Each granulator carries the same format of warning sign in three places, one on the feed box and two on the cabinet's cover. At 300 machines that makes 900 signs a year.

All three places are flat, painted sheet steel with four 2 mm holes at the corners of a rectangle of 112 x 52 mm. Grooved pins with 3.5 mm round heads are driven into them. Take the rectangle's centre as datum. On the cover, the flat face ends in a bevel 60.8 mm to the left. Signs stand one above another there, with their centres 62 mm apart.

The machine works indoors beside a moulding press. The signs get plastic dust, wiping and the odd scrape from passing hands and boxes, and have to stay legible and firmly in place.

A riveted metal sign can't peel off like a label when it is wiped. I use 1 mm aluminium 5052, which won't rust where the paint gets scratched, and paint it yellow as a warning. Laser cutting makes outline and holes together and needs no tool for 900 a year.

The plate is 120 x 60 mm. That leaves 0.8 mm to the cover's bevel, so it lies flat, and 2 mm between signs that stand one above another.

The holes sit 4 mm from the edges, to match the 112 x 52 mm pattern. They measure 2.2 mm, so the pins pass freely and grip only in the steel behind. There are 2.9 mm of metal between hole and edge, and the 3.5 mm heads lie wholly on the plate. The corners are rounded to 3 mm, so that they don't catch a cloth or a sleeve.

A plain yellow plate would warn of nothing in particular. Each sign therefore carries a warning triangle and its wording, screen-printed in black two-part ink under a clear lacquer, so that wiping doesn't wear them off. The one on the feed box warns of the turning cutters, and says to keep hands out. On the cover, one warns of 460 V and says to pull the plug before the cabinet is opened, and the other says that the rotor reverses and restarts by itself after a jam. All three are printed on the same yellow plate, 300 of each a year. The print stays 6 mm inside the edges, clear of the pins' heads, which leaves it 108 x 48 mm.

The model, in build123d:

```python
"""Warning plate."""

from build123d import *

SIGN_T = 1
WARNING_PLATE = (120, 60)  # symbol and wording are printed on the face y = -SIGN_T, 6 inside the edges
SIGN_R, RIVET_D, RIVET_INSET = 3, 2, 4
DOWN = (Align.CENTER, Align.CENTER, Align.MAX)
CUT = Mode.SUBTRACT
Y = Vector(0, 1, 0)
SIDES = (-1, 1)


def corners(length, width):
    return [(i * length / 2, j * width / 2) for i in SIDES for j in SIDES]


def spot(point, way):
    """The place of a hole or fastener: way points out of the face."""
    return Plane(point, z_dir=way).location


def on_y(points, y, side):
    return [spot((x, y, z), Y * side) for x, z in points]


def drill(places, d, depth):
    with Locations(*places):
        Cylinder(d / 2, depth, align=DOWN, mode=CUT)


def sign_rivets(signs):
    return [(x + u, z + v) for (length, width), (x, z) in signs for u, v in corners(length - 2 * RIVET_INSET, width - 2 * RIVET_INSET)]


size = WARNING_PLATE

with BuildPart() as plate:
    with BuildSketch(Plane.XZ):
        RectangleRounded(*size, SIGN_R)
    extrude(amount=SIGN_T)
    drill(on_y(sign_rivets([(size, (0, 0))]), 0, 1), RIVET_D + 0.2, SIGN_T)

result = plate.part
```
